This is the lower deck of a camera quadcopter; it ties four arm roots together and carries the electronics. From the frame's centre, y towards the tail, each root on the 45 degree diagonals has M3 screws at 33 mm and at 52 mm (7.4 mm either side), and 3.1 mm pins, 2 mm long, at 38.5 and 58 mm. M3 posts stand at (±19.2, -89.6), (±24, 108.3) and (±10, 126.7). Upright 2 mm camera plates at x = ±12 have 2.4 mm tabs from y = -85 to -79 and -68.5 to -62.5. The controller uses broaching nuts for 4.2 mm holes on a central 30.5 mm square; the video transmitter, centred at y = 80, uses squares of 20 or 25.5 mm (M2) or 30.5 mm (M3). Four more M2 screw holes, at (±12.75, ±51.5), lie under 4.5 mm access holes in the top plate, through which a driver reaches them. Thrust presses each root down with about 160 N, 29 mm out. Make 2,000 a year, stiff and light.

The deck must be stiff in every direction, since the arms load it along both diagonals. I use carbon-epoxy sheet with 0/90 and ±45 degree plies, 2.5 mm thick, so the 2.4 mm camera tabs end just inside it. It is drilled and routed, which needs no tool.

The outline is widest, 103 mm, across the arm roots and narrows to 73 mm between them. Windows take out sheet between the screw groups.

Hole sizes follow their jobs. Frame screws get 3.4 mm, so that 18 of them go in without forcing. The pins aim the arms, so their holes are only 3.2 mm. The nuts get the 4.2 mm that they ask for.

A router leaves round slot ends. The camera slots are 2.1 mm wide, and each tab's corners reach 0.3 mm into the round ends, where they bear and stop the plate sliding.

The part in CadQuery (millimetres):

```python
"""Bottom plate."""

from math import cos, radians, sin
import cadquery as cq

ARM_ANGLES = (45, 135, 225, 315)
PLATE_T, CAMERA_T = 2.5, 2
M3_CLEAR = 3.4
M3_CLOSE = 3.2
M2_CLEAR = 2.2
NUT_HOLE_D = 4.2
TOE_SCREW_R = 33
BLOCK_SCREW_R, BLOCK_SCREW_W = 52, 7.4
PIP_R = (38.5, 58)
NOSE_POST, TAIL_POST, BRACKET_POST = (19.2, -89.6), (24, 108.3), (10, 126.7)
CORNER_R = 1.2
WAIST = [(26, -56), (30, -52), (37, -52), (51.5, -37.5), (51.5, -27), (36.3, -11.8),
         (36.3, 11.8), (51.5, 27), (51.5, 37.5), (37, 52), (30, 52), (25.2, 56.8)]
TAIL = [(25.2, 100.5), (28, 103.8), (28, 112.5), (21, 120), (16.8, 135.6), (12, 131.3)]
PRONG = [(16, -96.4), (22.5, -96.4), (26, -92.6)]
BOTTOM_NOSE = [(11, -89.5), (13.5, -94.6)]
STRAP_NOTCH = [(25.2, 67), (21, 71.2), (21, 88.8), (25.2, 93)]
ACCESS_AT = (12.75, 51.5)
STACK_SQUARE = 30.5  # flight controller stack, 30.5 x 30.5 M3
CENTRE_HOLE_D = 15.5
FLOOR_SLOT_X, FLOOR_SLOT, FLOOR_SLOT_CUT = 22.7, (8.6, 20.6), 2.4
KITE_WINDOW = [(4.3, 19.5), (9.8, 32.2), (0, 42)]
VTX_Y, VTX_PATTERNS = 80, ((20, M2_CLEAR), (25.5, M2_CLEAR), (30.5, M3_CLOSE))  # video transmitter squares and their holes
VTX_WINDOW = (10, 15)
TAIL_HOLE_Y, TAIL_HOLE, TAIL_HOLE_CUT = 115, (19, 18), 5.4
CAMERA_X = 12
TAB_SLOT_W = CAMERA_T + 0.1
TAB_IN_ARC = 0.3  # a tab reaches this far into the round ends of its slot, where its corners bear
FOOT_TABS = ((-85, -79), (-68.5, -62.5))


def both_sides(*points):
    return [(side * x, y) for x, y in points for side in (1, -1)]


def mirrored(half):
    """A closed outline from its right half."""
    return half + [(-x, y) for x, y in reversed(half) if x]


def on_arms(r, w=0):
    return [(r * cos(radians(a)) - w * sin(radians(a)), r * sin(radians(a)) + w * cos(radians(a))) for a in ARM_ANGLES]


def square(side, y=0):
    return both_sides((side / 2, y - side / 2), (side / 2, y + side / 2))


POSTS = both_sides(NOSE_POST, TAIL_POST, BRACKET_POST)
TOE_POSTS = on_arms(TOE_SCREW_R)
BLOCK_SCREWS = on_arms(BLOCK_SCREW_R, BLOCK_SCREW_W) + on_arms(BLOCK_SCREW_R, -BLOCK_SCREW_W)
FRAME_SCREWS = POSTS + TOE_POSTS + BLOCK_SCREWS
PIP_HOLES = [place for r in PIP_R for place in on_arms(r)]
ACCESS_HOLES = both_sides(ACCESS_AT, (ACCESS_AT[0], -ACCESS_AT[1]))
BOTTOM_HOLES = {M3_CLEAR: FRAME_SCREWS, M3_CLOSE: list(PIP_HOLES), M2_CLEAR: list(ACCESS_HOLES), NUT_HOLE_D: square(STACK_SQUARE)}
for vtx_side, vtx_d in VTX_PATTERNS:
    BOTTOM_HOLES.setdefault(vtx_d, []).extend(square(vtx_side, VTX_Y))


def rounded_outline(points, radius=CORNER_R):
    return cq.Sketch().polygon(points + points[:1]).vertices().fillet(radius).reset()


def cut_corner_window(size, cut):
    w, h = size[0] / 2, size[1] / 2
    return rounded_outline(mirrored([(w - cut, -h), (w, cut - h), (w, h - cut), (w - cut, h)]))


def bottom_outline():
    return rounded_outline(mirrored(BOTTOM_NOSE + PRONG + WAIST + STRAP_NOTCH + TAIL))


def bottom_windows():
    """Each window with the places it is cut at."""
    kite = mirrored(KITE_WINDOW)
    return [
        (cut_corner_window(FLOOR_SLOT, FLOOR_SLOT_CUT), both_sides((FLOOR_SLOT_X, 0))),
        (rounded_outline(kite), [(0, 0)]),
        (rounded_outline([(-x, -y) for x, y in kite]), [(0, 0)]),
        (cq.Sketch().rect(*VTX_WINDOW).vertices().fillet(CORNER_R).reset(), [(0, VTX_Y)]),
        (cut_corner_window(TAIL_HOLE, TAIL_HOLE_CUT), [(0, TAIL_HOLE_Y)]),
    ]


plate = cq.Workplane("XY").placeSketch(bottom_outline()).extrude(PLATE_T)

plate = plate.pushPoints([(0, 0)]).circle(CENTRE_HOLE_D / 2).cutBlind(PLATE_T)
for window, places in bottom_windows():
    plate = plate.pushPoints(places).placeSketch(window).cutBlind(PLATE_T)

# Round-ended slots for the camera plates' tabs.
for start, end in FOOT_TABS:
    plate = (
        plate.pushPoints(both_sides((CAMERA_X, (start + end) / 2)))
        .slot2D(end - start - 2 * TAB_IN_ARC + TAB_SLOT_W, TAB_SLOT_W, 90)
        .cutBlind(PLATE_T)
    )

for d, places in BOTTOM_HOLES.items():
    plate = plate.pushPoints(places).circle(d / 2).cutBlind(PLATE_T)

result = plate
```
